Magnets in a small outrunner motor need a path for their flux round the outside, and something to hold them in at speed. Heights are from the motor's mounting face.

- Twelve magnets, each 4.3 mm tall, 2.9 mm wide, 1 mm thick and 0.09 g, are glued inside from 3.2 to 7.5. They should run 0.2 mm clear of a 13 mm stator.
- A dab of balancing putty, 0.6 mm tall, goes directly below the magnets.
- The rotor's top has a spigot 15.36 mm in diameter that enters from above, from 8.3 down to 6.5, with a shoulder at 8.3. Below 7.5 only fingers of it are left, which stand between the magnets.
- The fixed pad's rim below ends at 2.0. Around it, struts leave a diameter of 17 mm at that height and more above.
- Up to 75,600 rpm, unloaded on a full battery (6000 rpm/V at 12.6 V). Low inertia is wanted.
- Dry air, handled by users. 40,000 a year.

The bore follows from the gap: 13 + 2 x 0.2 + 2 x 1 = 15.4 mm, which also leaves 0.04 mm of glue play on the spigot. The ring runs from the shoulder at 8.3 down to 2.5, so it backs the putty and clears the pad by 0.5 mm.

The wall is a compromise. At 0.5 mm the ring weighs 1.1 g. If each magnet passes about 1 T, half its flux goes each way: 1 x 1.45 x 4.3 / (0.5 x 5.8) = 2.15 T, which saturates mild steel and loses a little torque. A 0.8 mm wall would cure that but weigh 1.9 g, at the radius where mass slows the rotor most.

Strength is ample. At 75,600 rpm its own mass and the magnets' pull stress the ring to about 58 MPa, against 235 at yield.

Mild steel tube, turned inside and out in one chucking, keeps the thin wall even. Paint outside stops rust.

CAD program (FreeCAD, mm):

```python
"""Flux ring. Its lower end is at z = 0, which is 2.5 mm above the motor's mounting face."""

import FreeCAD as App
import Part
from FreeCAD import Vector

FLUX_OUT = 16.4
FLUX_IN = 15.4
FLUX_H = 5.8


def make_flux_ring():
    outer = Part.makeCylinder(FLUX_OUT / 2, FLUX_H)
    inner = Part.makeCylinder(FLUX_IN / 2, FLUX_H)
    return outer.cut(inner)


result = make_flux_ring()
Part.show(result)
```
